Eight battery blocks travel in this tray, which slides in and out of a rack case. Datum: y from the tray's rear, z from its underside.

- Blocks: each 90 wide, 70 long, 101 high, 1.9 kg, in a row from y 1 to 561. They are loaded from above and must not leave at the rear.
- The case's track is 97.4 mm wide inside; headroom is 117 mm.
- A lid and a front fit between the walls, their outer faces 93 mm apart. Their 3.3 mm holes: lid y 40, 245 and 530, z 108.5; front y 563, z 12 and 94. The front's outer face is at y 571.
- Nothing may stand out from the sides.
- The shop's brake cannot fold a channel deeper than it is wide.
- Dry indoor air; 16,000 a year.

Walls of 115.5 mm on a width of 95 mm are beyond the brake. At 16,000 a year a progressive die pays, fed lengthwise with strip as wide as the blank.

The sheet is 1 mm galvanised DX51D. Carried at its ends, the loaded tray sees about 2 MPa in bending, so strength is no concern; flat, thin walls are. Three beads in each of two rows stiffen each wall. They press inward by 0.8 mm, which keeps the outside smooth in its track and still leaves 0.7 mm beside the blocks.

At 95 mm the tray has 1.2 mm of play a side. At the rear each wall turns in to 22 mm from the centre and holds the last block, while the middle stays open. All rivet holes are countersunk outside. Each wall also has a 10 x 3 mm slot near the front.

CAD program (CadQuery, mm):

```python
"""Tray."""

import cadquery as cq

T = 1.2
RIVET_HOLE = 3.3
RIVET_HEAD = 5.8
MOD_W, MOD_H, MOD_L, MOD_T = 95, 116, 571, 1.0
CHANNEL_W = 44
BEAD, BEAD_Z, BEAD_PITCH = (165, 6, 2.5, 0.8), (18, 84), 177  # three stiffening beads in each row
LID_RIVET_Y, LID_RIVET_Z, FRONT_RIVET_Z, FRONT_RIVET_IN = (40, 245, 530), 108.5, (12, 94), 8  # the lid's stand between the blocks' tabs
SLOT = (10, 3)
WALL_SLOT_AT = (500, 111)

LID_RIVETS = [(y, LID_RIVET_Z) for y in LID_RIVET_Y]
FRONT_RIVETS = [(MOD_L - FRONT_RIVET_IN, z) for z in FRONT_RIVET_Z]
BEADS = [(z, MOD_L / 2 + k * BEAD_PITCH) for z in BEAD_Z for k in (-1, 0, 1)]


def folded(plane, start, tip, length, t=MOD_T):
    """Sheet with one fold: a web from start to the tray's side, and a leg from there to its tip."""
    side = MOD_W / 2
    return (
        plane.moveTo(start, 0)
        .lineTo(side - 2 * t, 0)
        .tangentArcPoint((side, 2 * t), relative=False)
        .lineTo(side, tip)
        .lineTo(side - t, tip)
        .lineTo(side - t, 2 * t)
        .tangentArcPoint((side - 2 * t, t), relative=False)
        .lineTo(start, t)
        .close()
        .extrude(length)
    )


def emboss(body, places, length, width, radius, height, t):
    """Flat-topped forms with walls at 45 degrees; the places lie on the hollow side."""
    foot = (
        cq.Sketch()
        .rect(width + 2 * height, length + 2 * height)
        .vertices()
        .fillet(radius + height)
    )
    form = cq.Workplane("XY").placeSketch(foot).extrude(height, taper=45).val()
    forms = (
        cq.Workplane("ZY", origin=(MOD_W / 2, 0, 0))
        .pushPoints(places)
        .eachpoint(lambda place: form.moved(place), True)
    )
    return body.union(forms.translate((-t, 0, 0))).cut(forms)


top = MOD_H - 0.5

# one half of the tray, up to its middle plane
half = folded(cq.Workplane("XZ", origin=(0, MOD_L, 0)), 0, top, MOD_L - 2 * MOD_T)
# return that holds the last block
half = half.union(folded(cq.Workplane("XY", origin=(0, 0, 4)), CHANNEL_W / 2, 10, top - 4))
half = emboss(half, BEADS, *BEAD, MOD_T)
half = (
    half.copyWorkplane(cq.Workplane("YZ", origin=(MOD_W / 2, 0, 0)))
    .pushPoints(LID_RIVETS + FRONT_RIVETS)
    .cskHole(RIVET_HOLE, RIVET_HEAD, 120, depth=2 * T)
    .pushPoints([WALL_SLOT_AT])
    .slot2D(*SLOT)
    .cutBlind(-MOD_T)
)

result = half.mirror("YZ", union=True)
```
